Two small vacuum cocks on the front of a probe station's stage switch the outer zones of the wafer chuck. Each needs a knob for the fingertips.

- The cock's spindle is 5.96 mm across and stands 10 mm out of a black panel. It has a flat 2.5 mm from its axis, from 2 mm above the panel to its end.
- The spindle can be pushed back into the panel: besides the friction of its seals, only the knob stops it.
- It turns 90° between fixed stops; fingers may force it with 0.3 N m.
- The two spindles are 25 mm apart. A valve nut, 17 mm across its corners, sits 27 mm from the nearer one.
- The knob must not rub on the panel, and nothing on it may catch a glove.
- It should be easy to spot against the panel.
- It must come off for service of the cock.

Two go on each station, so 120 a year.

At 120 a year a knob turned from aluminium bar needs no mould. It is anodised and dyed blue, to show against the black panel.

The diameter is 22 mm. That leaves 3 mm between the two knobs, and 0.3 N m then takes only 0.3 / 0.022 = 14 N on either side of the rim. The diameter also suits an M3 x 8 set screw: from the spindle's flat, 2.5 mm off the axis, it reaches to 10.5 mm and ends 0.5 mm below the rim, where no glove can catch. Loosening it frees the knob.

The bore is 6 mm across and 10.5 mm deep. With the knob set 0.5 mm off the panel, 9.5 mm of spindle is inside, so the spindle never touches the bottom. The set screw sits 5 mm from the knob's foot, well within the flat. The knob is 13 mm high, and its front edge is rounded by 3 mm for the fingers.

A PTFE washer, 12 mm across with a 6.2 mm hole and 0.5 mm thick, goes over the spindle, and the knob is set against it. A bare gap of 0.2 mm isn't enough: a finger's push slides the spindle back by that much, and the knob then rubs on the panel. The washer takes the push and keeps the knob off. The set screw then sits 5.5 mm above the panel, where the flat has begun at 2 mm.

The part in FreeCAD (millimetres):

```python
"""Cock knob."""

import FreeCAD as App
import Part
from FreeCAD import Vector

BACK = Vector(0, 1, 0)

COCK_KNOB = (22, 13)
COCK_KNOB_BORE = 10.5  # takes 9.5 of the spindle: a PTFE washer of 0.5 lies under the knob
COCK_KNOB_SET = 5


def make_cock_knob():
    d, height = COCK_KNOB
    knob = Part.makeCylinder(d / 2, height)
    top = [e for e in knob.Edges if abs(e.CenterOfMass.z - height) < 0.01]
    knob = knob.makeFillet(3, top)
    bore = Part.makeCylinder(6 / 2, COCK_KNOB_BORE)
    set_hole = Part.makeCylinder(3 / 2, d / 2, Vector(0, -d / 2, COCK_KNOB_SET), BACK)
    return knob.cut(bore).cut(set_hole).removeSplitter()


result = make_cock_knob()
Part.show(result)
```
